Air at 0.4 to 0.5 MPa, proof 0.7 MPa, drives this piston 7.2 mm forward in a greased, anodised oval bore of 40 by 30 mm, where it pushes a steel wedge. Measure forward from the fixed plug that stops its return. The wedge's flat rear end, 12 mm wide and 4.5 mm thick, lies at 12 mm, and a 2 mm cross pin at 15 mm draws it back. A return spring, 24.6 mm outside and 21.4 mm inside, bears on the piston at 9.2 mm; its other end stands in a cup whose rim is at 17.8 mm and floor at 26.8 mm. Air enters through a 3 mm hole in the plug, 11 mm above the axis. A lip packing 2.8 mm thick seals on an oval floor 22 mm high. Two thousand a year are wanted.

Acetal slides on anodised aluminium with little grease and is light. I mill the piston from plate: a moulded one would have a parting line across the packing's groove, where air could leak.

The oval skirt is 8 mm long and 0.25 mm smaller than the bore. Its packing groove is 3.2 mm wide. In front, a 21 mm seat centres the spring, and a 12 mm stem reaches to 18 mm. At full stroke the stem stops 1.6 mm short of the cup's floor and the skirt 1.4 mm short of its rim.

The wedge stands in a slot 4.6 mm wide and 6 mm deep. The slot's floor takes the push, 705 N at proof pressure over about 53 mm², or 13 MPa; the pin only pulls back. At the rear, a pad 19 mm high and 1.2 mm thick meets the plug. It ends level with the air hole's lower edge, so air first pushes on the face around the pad, and on all of it once the piston moves.

The part in OpenSCAD (millimetres):

```openscad
// Piston. Z runs rearward from the stem's front end, which lies 18 mm forward of the plug at rest; Y is up.

$fn = 96;
eps = 0.01;

BODY_L = 34;
BORE_W = 40;  // an oval bore fills the flat body and keeps the piston from turning
BORE = 30;
COVER_FRONT = -12;
BLADE_BACK = COVER_FRONT + 9.5;
HEEL_H = 1.2;
LEAD = 0.3;  // chamfer on the stem, seat and skirt
WEDGE_T = 4.5;
WEDGE_L = 20;
WEDGE_ENTRY = 0.9;  // how far the wedge's tips reach, at rest, over the ridges (heels) of the blades that it drives
SLOT_W = WEDGE_T + 0.1;
SLOT_DEPTH = 6;
PIN_D = 2;
WEDGE_X = BLADE_BACK + HEEL_H - WEDGE_ENTRY;
SPIGOT_L = 4.2;
BORE_END = BODY_L - SPIGOT_L;
PISTON_X = WEDGE_X + WEDGE_L - SLOT_DEPTH;
PISTON_L = BORE_END - PISTON_X;
PISTON_D = BORE - 0.25;
PISTON_SKIRT = 8;
STEM_D = 12;
PAD_D = 19;
PAD_H = 1.2;
SEAT_D = 21;
SEAT_H = 2;
RECESS_D = 15;
RECESS_DEPTH = 4;
PACKING_ID = 22;
PACKING_GROOVE = 3.2;
PACKING_LAND = 2;
SKIRT_FROM = PISTON_L - PAD_H - PISTON_SKIRT;
GROOVE_FROM = PISTON_L - PAD_H - PACKING_LAND - PACKING_GROOVE;
back = PISTON_L - PAD_H;

// An outline that runs parallel to the bore's.
module oval(height) {
    hull()
        for (x = [-1, 1])
            translate([x * (BORE_W - BORE) / 2, 0])
                circle(d = height);
}

// Extrudes an oval between two levels.
module oval_band(height, start, end) {
    translate([0, 0, start])
        linear_extrude(end - start)
            oval(height);
}

module stem_and_seat() {
    rotate_extrude()
        polygon([
            [0, 0],
            [STEM_D / 2 - LEAD, 0],
            [STEM_D / 2, LEAD],
            [STEM_D / 2, SKIRT_FROM - SEAT_H],
            [SEAT_D / 2 - LEAD, SKIRT_FROM - SEAT_H],
            [SEAT_D / 2, SKIRT_FROM - SEAT_H + LEAD],
            [SEAT_D / 2, SKIRT_FROM + eps],
            [0, SKIRT_FROM + eps]
        ]);
}

module skirt() {
    difference() {
        hull() {
            oval_band(PISTON_D - 2 * LEAD, SKIRT_FROM, back);
            oval_band(PISTON_D, SKIRT_FROM + LEAD, back - LEAD);
        }
        // packing groove
        difference() {
            oval_band(BORE, GROOVE_FROM, back - PACKING_LAND);
            oval_band(PACKING_ID, GROOVE_FROM - eps, back - PACKING_LAND + eps);
        }
    }
}

// The wedge's slot, with its mouth chamfered.
module slot() {
    c = LEAD - 0.05;
    w = SLOT_W / 2;
    rotate([90, 0, 90])
        linear_extrude(2 * STEM_D, center = true)
            polygon([
                [-w - c - eps, -eps],
                [w + c + eps, -eps],
                [w, c],
                [w, SLOT_DEPTH],
                [-w, SLOT_DEPTH],
                [-w, c]
            ]);
}

difference() {
    union() {
        stem_and_seat();
        skirt();
        oval_band(PAD_D, back - eps, PISTON_L);
    }
    oval_band(RECESS_D, PISTON_L - RECESS_DEPTH, PISTON_L + eps);
    slot();
    translate([0, 0, SLOT_DEPTH / 2])
        rotate([90, 0, 0])
            cylinder(d = PIN_D, h = 2 * STEM_D, center = true);
}
```
